The landing gear of a 47.5 kg spraying drone stands on two skids, each with a front and a rear leg. Design the front one. Measure along the leg from the skid's axis.

- Skid: aluminium tube, 22 x 3. The leg meets it 9.85° off square, for welding.
- Socket on the frame: 20.1 bore, its floor at 492. An M4 bolt crosses it at 465, square to the plane of leg and skid.
- Brace clamp: grips 20 mm round the leg at 191.
- Two rubber clips for a cable stretch over the leg between brace and socket.
- The leg leans outward by 10°. In a 4 g landing the ground pushes up with 466 N on the skid, 135 beyond the leg.
- Mud, fertiliser, hosing. Painted together with the skid.
- 16,000 a year.

Socket and clamp both want a plain round 20 mm, so the leg is a straight piece of tube, sawn, coped and drilled. 6061-T6 welds well to the skid.

The wall is 1.5. Below the brace, the outward lean gives the ground's push a lever of 185 x tan 10° = 33 mm. That makes 466 x 33 = 15 N m, and on the tube's 375 mm³ it is about 41 MPa, well inside 6061-T6 away from the weld. The skid's overhang also bends the leg at its weld; that is to be drop-tested.

The foot is coped with a 22 mm cutter, tilted by 9.85°, so the tube sits on the skid all round and the weld has no gap to fill. The top is cut square and stands on the socket's floor, so landing loads go into the socket by contact. The bolt in its 4.2 hole, 27 from the end, only keeps the leg from pulling out or turning. The cable clips and brace clamp need no holes.

Paint adds 0.1 to 0.2 to the diameter, and the 20.1 bore has room for 0.1 at most. A leg painted to its end would jam short of the socket's floor, so the top 45 mm is masked before painting: the 43 that the socket covers, and 2 to spare for the mask's edge. That end stays bare, so it goes into the socket with grease, against fertiliser and water.

CAD program (build123d, mm):

```python
"""Front leg."""

from math import asin, cos, degrees, radians, sin, sqrt, tan
from build123d import *

Z_REAR = 466
CROSS_HOLE = 4.2
FRAME_HALF = 25
SKID_X = 256
SKID_Z = 14
SKID_D = 22
GEAR_Y = 25
LEG_D, LEG_SPAN, SPLAY, GEAR_WALL = 20, 162, 10, 1.5
LEG_TOP = {-1: 500, 1: Z_REAR - FRAME_HALF}  # front and rear seats on the frame
LEG_SEAT = 9
LEG_BOLT = 36
UP = (0, 0, 1)
ALONG_Y = (0, 1, 0)
CUT = Mode.SUBTRACT


def leg_point(sx, sy, z):
    """The axis of the leg on side sx and at end sy, at the height z."""
    lean = (z - SKID_Z) * tan(radians(SPLAY))
    return Vector(sx * (SKID_X - lean), GEAR_Y + sy * (LEG_SPAN - lean), z)


def leg_length(sy):
    return (leg_point(1, sy, LEG_TOP[sy]) - leg_point(1, sy, SKID_Z)).length - LEG_SEAT


LEG_LEAN = degrees(asin(tan(radians(SPLAY)) / sqrt(1 + 2 * tan(radians(SPLAY)) ** 2)))  # off square to skid and brace


def bosses(points, along, d, length, draft=0, mode=Mode.ADD):
    """Round bosses from the points; draft narrows them on their way."""
    with Locations(*[Plane(point, z_dir=along).location for point in points]):
        if draft:
            Cone(d / 2, d / 2 - length * tan(radians(draft)), length, align=(Align.CENTER, Align.CENTER, Align.MIN), mode=mode)
        else:
            Cylinder(d / 2, length, align=(Align.CENTER, Align.CENTER, Align.MIN), mode=mode)


def holes(points, along, d, depth, draft=0):
    bosses(points, along, d, depth, draft, CUT)


def cross_holes(points, along, d, length=80):
    holes([Vector(point) - Vector(along) * (length / 2) for point in points], along, d, length)


def tube(start, along, d, wall, length):
    bosses([start], along, d, length)
    holes([start], along, d - 2 * wall, length)


SKID_WAY = (cos(radians(LEG_LEAN)), 0, -sin(radians(LEG_LEAN)))  # the skid, seen from a leg
LEG_START = 3
sy = -1

with BuildPart() as part:
    tube((0, 0, LEG_START), UP, LEG_D, GEAR_WALL, leg_length(sy) - LEG_START)  # the top 45 is masked before painting, to fit the socket
    cross_holes([(0, 0, 0)], SKID_WAY, SKID_D)
    cross_holes([(0, 0, leg_length(sy) + LEG_SEAT - LEG_BOLT)], ALONG_Y, CROSS_HOLE)

result = part.part
```
